If a robot's control fails, its loaded arm swings into the end stop with 5.7 kJ. This part sits between two steel end blocks and must take that energy by deforming once, after which it is replaced.

The two blocks are 58 mm wide and 10 mm thick, and stay on its ends for good. They slide in a trough that is 66 mm wide and ends 138 mm from its middle, on a guide bar whose top lies 31 mm below the part's axis. The trough's outer wall is as high as the part, but its inner wall, toward the robot's axis, ends 24 mm below the part's axis. A pin of 40 mm diameter, on a radius of 272 mm about the robot's axis, pushes them. The pin must be free to pass the trough's middle by 5 degrees before it is stopped, which leaves at most 74 mm between the blocks.

The mean force must stay below 150 kN, to spare the castings. It must not depend on temperature, oil or age. Normal running only drags the part along. 1,000 a year.

Rubber ages and a hydraulic damper can leak, so I let steel fold. A round tube crushed endwise forms rings one after another at a fairly steady force, and it needs no work but sawing.

The tube is 50.8 x 3.4 mm in annealed S235. Its wall section is π x 47.4 x 3.4 = 506 mm². At about 250 MPa that gives 127 kN, under the limit. Stopping 5.7 kJ then takes 45 mm.

A length of 70 mm stays within the 74 mm allowed and can fold by about 50 mm, which takes 6.3 kJ. The folded rings fill the rest. The diameter leaves 3.6 mm of block on each side for the weld.

Annealed stock matters: cold-drawn tube is harder, would fold at a higher force and could split. The folding force is an estimate, and a press test must confirm it for the tube as bought. The rings swell outward by about 8 mm, but the guide bar leaves them 5.7 mm and the trough's outer wall 7.6 mm, so they will probably rub there. The test must have a bar and an outer wall in the same places, and the mean force must still stay below 150 kN.

CAD program (build123d, mm):

```python
"""Crush tube."""

from build123d import *

CRUSH_D = 50.8
CRUSH_WALL = 3.4
CRUSH_LENGTH = 70


def outline(corners, plane=Plane.XY):
    """A sketch through corners (u, v) or (u, v, radius)."""
    with BuildSketch(plane) as sketch:
        Polygon(*[corner[:2] for corner in corners], align=None)
        for u, v, *radius in corners:
            if any(radius):
                fillet(sketch.vertices().sort_by_distance((u, v, 0))[0], radius[0])
    return sketch.sketch


def turn(rows, plane=Plane.XY, mode=Mode.ADD):
    """Revolves a half section of rows (diameter, z) or (diameter, z, radius) about the plane's normal."""
    section = outline([(d / 2, *rest) for d, *rest in rows], Plane(plane.origin, plane.x_dir, -plane.y_dir))
    return revolve(section, Axis(plane.origin, plane.z_dir), mode=mode)


def ring(bore, d, start, end):
    return [(bore, start), (d, start), (d, end), (bore, end)]


bore = CRUSH_D - 2 * CRUSH_WALL
d = CRUSH_D
length = CRUSH_LENGTH

with BuildPart() as piece:
    turn(ring(bore, d, 0, length))

result = piece.part
```
